Design the rear wall of a robot's weatherproof body, 20 a year. Measure from its top edge and its vertical centreline.

The body is 760 mm wide. The side walls end in 30 mm flanges turned inward, at the back and along the top. The lid's gasket lies on the top of all four walls. Two M5 lid screws come down at 160 mm either side of the centre, 15 mm in from the outer face. The floor's underside is 446.5 mm down, and the joint between floor and frame below it must be shielded from rain.

A hatch needs a clear opening of 600 × 250, centred 291.5 down. Its twelve M5 screws sit at 0, ±156 and ±312 across, 137 above and below that centre, and at ±312 level with it. Five 22 mm switches and sockets sit 76.5 down, at 0, ±130 and ±250. Hands reach through the opening often.

One flat sheet can do nearly all of this: 1.5 mm aluminium, laser-cut with every opening in the same pass, then folded once. It needs no tool of its own, which suits 20 a year.

The top edge folds inward by 30 mm to make the lid's seat. That flange is 699 mm long, which leaves 0.5 mm at each end beside the side walls' own top flanges. Slots 3 mm wide at its ends let the bend finish without tearing. It carries two 7 mm holes for M5 rivet nuts, as the sheet is too thin to tap.

The sheet is 476.5 mm high, so it hangs 30 mm below the floor's underside and sheds rain past the joint. The hatch opening has 15 mm corner radii, with twelve 7 mm rivet nut holes round it. The switches get 22.4 mm holes. Because arms pass through the opening, its edges and the sheet's outline are broken by 0.3 mm by hand on the flat blank.

CAD program (FreeCAD, mm):

```python
"""Rear panel."""

import math

import FreeCAD as App
import Part
from FreeCAD import Vector

BODY_W = 760
BODY_H = 490
FRAME_Z = 1070
RAIL_H = 40
SKIN = 1.5
SKIN_FLANGE = 30
SKIRT = 30
EDGE_BREAK = 0.3  # on the cut edges that a hand meets, of sheets and tubes too large to tumble
FLOOR_T, FLOOR_Z = 2, FRAME_Z + RAIL_H
DECK_Z, ROOF_Z = FLOOR_Z + FLOOR_T, FRAME_Z + BODY_H
GASKET_FITTED = 2
WALL_Z = ROOF_Z - SKIN - GASKET_FITTED
LID_SCREW_X = [-160, 160]
LID_NUT_D = 7
SWITCH_D = 22
HATCH_OPENING = (600, 250)
HATCH_LAP = 28
HATCH_Z = DECK_Z + HATCH_LAP + HATCH_OPENING[1] / 2
HATCH_SCREWS = [(i / 2 * (HATCH_OPENING[0] / 2 + 12), j * (HATCH_OPENING[1] / 2 + 12)) for j in (-1, 0, 1) for i in range(-2, 3) if j or abs(i) == 2]
SWITCH_Z, REAR_SWITCHES = 1480, {"Isolator": -250, "Charge port": -130, "Stop button": 0, "Release switch": 130, "Release socket": 250}


def flange_section(x, height, t):
    """A flange folded up from a sheet on z = 0, with an inside radius of t; its outer face stands at y = 0."""
    outer = 2 * t

    def on_bend(radius):
        d = radius * math.sqrt(0.5)
        return Vector(x, -outer + d, outer - d)

    a = Vector(x, -outer, 0)
    b = Vector(x, 0, outer)
    c = Vector(x, 0, height)
    d = Vector(x, -t, height)
    e = Vector(x, -t, outer)
    f = Vector(x, -outer, t)
    edges = [
        Part.Arc(a, on_bend(outer), b).toShape(),
        Part.LineSegment(b, c).toShape(),
        Part.LineSegment(c, d).toShape(),
        Part.LineSegment(d, e).toShape(),
        Part.Arc(e, on_bend(outer - t), f).toShape(),
        Part.LineSegment(f, a).toShape(),
    ]
    return Part.Face(Part.Wire(edges))


def rounded_plate(width, height, radius, y):
    """A plate of the sheet's thickness, centred on x = 0 and the given y."""
    plate = Part.makeBox(width, height, SKIN, Vector(-width / 2, y - height / 2, 0))
    return plate.makeFillet(radius, [e for e in plate.Edges if abs(e.Length - SKIN) < 1e-6])


def flange_notch(flange):
    """The room for the flange's bend, with a bend relief at each end."""
    inner, outer = flange / 2, flange / 2 + 2 * SKIN
    middle = flange / 2 + SKIN
    bend_y, relief_y, top = -2 * SKIN, -3 * SKIN, 6 * SKIN
    points = [
        Vector(-inner, relief_y, 0),
        Vector(-inner, bend_y, 0),
        Vector(inner, bend_y, 0),
        Vector(inner, relief_y, 0),
    ]
    right = [Vector(outer, relief_y, 0), Vector(outer, top, 0)]
    left = [Vector(-outer, top, 0), Vector(-outer, relief_y, 0)]
    edges = [Part.LineSegment(p, q).toShape() for p, q in zip(points, points[1:])]
    edges += [
        Part.Arc(points[-1], Vector(middle, relief_y - SKIN, 0), right[0]).toShape(),
        Part.LineSegment(right[0], right[1]).toShape(),
        Part.LineSegment(right[1], left[0]).toShape(),
        Part.LineSegment(left[0], left[1]).toShape(),
        Part.Arc(left[1], Vector(-middle, relief_y - SKIN, 0), points[0]).toShape(),
    ]
    return Part.Face(Part.Wire(edges)).extrude(Vector(0, 0, SKIN))


END_H = WALL_Z - FLOOR_Z + SKIRT


def end_panel(edge_break):
    """Lies on its outer face, with its top edge on y = 0."""
    flange = BODY_W - 2 * SKIN_FLANGE - 1
    panel = rounded_plate(BODY_W, END_H, 1, -END_H / 2).cut(flange_notch(flange))
    panel = panel.fuse(flange_section(-flange / 2, SKIN_FLANGE, SKIN).extrude(Vector(flange, 0, 0)))
    panel = panel.removeSplitter()

    # the cut edges on both faces, without those across the sheet and the bend lines
    cut_edges = [
        e for e in panel.Edges
        if abs(e.Length - SKIN) > 1e-6
        and (abs(e.Length - flange) > 1e-6 or e.CenterOfMass.z > SKIN_FLANGE - 1e-3)
    ]
    panel = panel.makeChamfer(edge_break, cut_edges)

    lid_holes = [
        Part.makeCylinder(LID_NUT_D / 2, SKIN + 2, Vector(x, 1, SKIN_FLANGE / 2), Vector(0, -1, 0))
        for x in LID_SCREW_X
    ]
    return panel.cut(lid_holes)


def hole(x, y, d):
    return Part.makeCylinder(d / 2, SKIN + 2, Vector(x, y, -1))


hatch_y = HATCH_Z - WALL_Z

panel = end_panel(EDGE_BREAK)
panel = panel.cut([hole(x, SWITCH_Z - WALL_Z, SWITCH_D + 0.4) for x in REAR_SWITCHES.values()])
panel = panel.cut([hole(x, hatch_y + y, LID_NUT_D) for x, y in HATCH_SCREWS])
panel = panel.cut(rounded_plate(*HATCH_OPENING, 15, hatch_y))

# the hatch opening's edges, on both faces
hatch_edges = [
    e for e in panel.Edges
    if abs(e.Length - SKIN) > 1e-6
    and abs(e.CenterOfMass.x) < HATCH_OPENING[0] / 2 + 1e-3
    and abs(e.CenterOfMass.y - hatch_y) < HATCH_OPENING[1] / 2 + 1e-3
]
panel = panel.makeChamfer(EDGE_BREAK, hatch_edges)

result = panel
Part.show(result)
```
